Design the access door of an electrical cabinet.
- Opening: 410 × 500 mm in a 1.5 mm steel skin; the outer faces are to be flush. Datum: the opening's centre, seen from outside.
- Right side: two hinges, pin axis 204 mm from centre, at heights ±170. Each has three M3 screws 11.5 mm inside the axis, at -22, 0 and +22 along it. The pair carries 10 kg.
- Left side: a cam lock, barrel 19 mm with flats 16 apart at top and bottom, 178 mm from centre at mid-height.
- A stop block behind the left edge reaches 8 mm into the opening, 30 mm up and down from mid-height. The closed door rests on it.
- Cooling: at least 80 cm² of free air, low and high, no gap over 8 mm.
- Bonded to earth with an M5 screw.
- 60 a year.

The door matches the skin around it: 1.5 mm steel DC01, so its face lies flush. It is laser cut, folded and powder coated, with the earth point left bare.

At 406 × 496 mm it has a 2 mm gap all round. A flat sheet of that size would flex when pushed in the middle, between stop block and hinges, so top and bottom are folded in by 15 mm over the full width. The upright edges stay flat, because a fold on the left would strike the stop block.

Twelve slots of 140 × 6 mm, six low and six high, give about 100 cm² for air to enter and leave. The lock's hole has two flats, 16.3 mm apart, so the barrel can't turn with the key.

The sheet weighs about 0.2 m² × 11.8 kg/m² = 2.4 kg, a quarter of what the hinges carry.

The model, in CadQuery:

```python
"""Door. The origin is the opening's centre, on the outer face. Seen from outside, x points left, to the lock, and y up; z points into the cabinet."""

import cadquery as cq

CLEAR = {3: 3.4, 4: 4.5, 5: 5.5, 6: 6.6, 8: 9}
SHEET_T = 1.5
DOOR, DOOR_GAP, DOOR_EDGE, HINGE_V, LOCK_IN = (406, 496), 2, 15, 170, 25

DOOR_EARTH = (-150, -60)


def vents(xs, ys):
    points = [(xs, y + 16 * k) for y in ys for k in range(6)]
    return cq.Workplane("XY").pushPoints(points).slot2D(140, 6).extrude(SHEET_T)


CAM_LOCK_D = 19  # barrel's thread
CAM_LOCK_FLAT = 16  # barrel across its two flats
BUTT_HINGE_HX = [11.5, 11.5, 11.5]  # each hole of a leaf: from the pin's axis
BUTT_HINGE_HY = [-22, 0, 22]  # each hole of a leaf: along the pin, from the middle

HINGE_X = -(DOOR[0] + DOOR_GAP) / 2
HINGE_HOLES = [(HINGE_X + x, v + y) for v in (-HINGE_V, HINGE_V) for x, y in zip(BUTT_HINGE_HX, BUTT_HINGE_HY)]
DOOR_LOCK = (DOOR[0] / 2 - LOCK_IN, 0)

w, h = DOOR

# the sheet with its two flanges, inside radius SHEET_T
inside = (
    cq.Workplane("XY", origin=(0, 0, SHEET_T))
    .box(w, h - 2 * SHEET_T, DOOR_EDGE - SHEET_T, centered=(True, True, False))
    .edges("|X and <Z")
    .fillet(SHEET_T)
)
door = (
    cq.Workplane("XY")
    .box(w, h, DOOR_EDGE, centered=(True, True, False))
    .edges("|X and <Z")
    .fillet(2 * SHEET_T)
    .cut(inside)
)

door = door.cut(cq.Workplane("XY").pushPoints(HINGE_HOLES).circle(4.2 / 2).extrude(SHEET_T))

keyed = (
    cq.Workplane("XY")
    .center(*DOOR_LOCK)
    .circle(CAM_LOCK_D / 2 + 0.15)
    .extrude(SHEET_T)
    .intersect(cq.Workplane("XY").center(*DOOR_LOCK).rect(2 * CAM_LOCK_D, CAM_LOCK_FLAT + 0.3).extrude(SHEET_T))
)
door = door.cut(keyed)

door = door.cut(cq.Workplane("XY").center(*DOOR_EARTH).circle(CLEAR[5] / 2).extrude(SHEET_T))
door = door.cut(vents(0, (-180, 100)))

result = door
```
